- Four of these pull the two ends of a servo motor together over its body tube; 6,000 a year.
- Datum: the motor's mounting face, rearward positive. Nothing may stand out in front of it.
- Front end: M4 thread in aluminium, from 0 to 10 mm.
- Rear end: 4.5 mm hole in aluminium, with a pocket 8 mm across whose floor lies at 154 mm and whose mouth lies at 160 mm. A flat gasket covers the mouth. A sealing washer, 7 mm across and 1 mm thick, lies on the floor.
- Beside it runs the body tube, 4.75 mm from the rod's axis.
- Pull: 1,600 N, kept through heating and cooling.
- Exposed to dust and oil splash along its length.

This is a long screw, and 6,000 a year suit cold heading with a rolled thread. 23MnB4, hardened and tempered to class 8.8, carries 1,600 / 8.8 mm² = 182 MPa in the thread, under a third of its proof stress. Zinc protects the bare shank.

Under the head it measures 153 mm. The head bears on the washer at 155 mm, so the tip ends 2 mm behind the mounting face and 8 mm of thread engage, twice the diameter, which suits aluminium.

The head is 7 mm across and 4 mm high. It covers the washer and stays 1 mm below the pocket's mouth, clear of the gasket. The pocket leaves only 0.5 mm around it, so the drive is a 3 mm hexagon socket in the top; no spanner could reach the sides.

The plain 4 mm shank stretches about 0.09 mm at full pull. That keeps the joint tight when parts settle.

CAD program (build123d, mm):

```python
"""Tie rod. z = 0 lies under the head, 155 mm behind the motor's mounting face; z runs rearward."""

from build123d import *

LEAD_IN = 0.5
ROD_D = 4
ROD_L, ROD_THREAD, ROD_HEAD_D, ROD_HEAD_H, ROD_KEY, ROD_SOCKET_DEPTH = 153, 10, 7, 4, 3, 2.2  # heads as ISO 4762; thread-locked in the flange at 1.3 N m


def outline(points, plane=Plane.XY):
    """A face from its corners; a third number rounds that corner."""
    with BuildSketch(plane, mode=Mode.PRIVATE) as sketch:
        Polygon(*[p[:2] for p in points], align=None)
        for x, y, radius in (p for p in points if len(p) == 3):
            fillet(sketch.vertices().sort_by_distance((x, y, 0))[0], radius)
    return sketch.sketch


def half_section(points):
    """The (radius, z) outline of a round piece, to be revolved about z."""
    return outline(points, Plane.XZ)


def rod_outline(thread_d=ROD_D):
    """From the tip to the top of the head; thread_d: the diameter of the threaded end."""
    r, head, end = ROD_D / 2, ROD_HEAD_D / 2, thread_d / 2
    neck = [(end, ROD_THREAD - ROD_L), (r, ROD_THREAD + 1 - ROD_L)] if thread_d < ROD_D else []
    return [(0, -ROD_L), (r - LEAD_IN, -ROD_L), (end, end - r + LEAD_IN - ROD_L), *neck, (r, 0), (head, 0), (head, 0.9 * ROD_HEAD_H), (0.9 * head, ROD_HEAD_H), (0, ROD_HEAD_H)]


with BuildPart() as rod:
    revolve(half_section(rod_outline()), Axis.Z)
    with BuildSketch(Plane.XY.offset(ROD_HEAD_H)):
        RegularPolygon(ROD_KEY / 2, 6, major_radius=False)
    extrude(amount=-ROD_SOCKET_DEPTH, mode=Mode.SUBTRACT)

result = rod.part
```
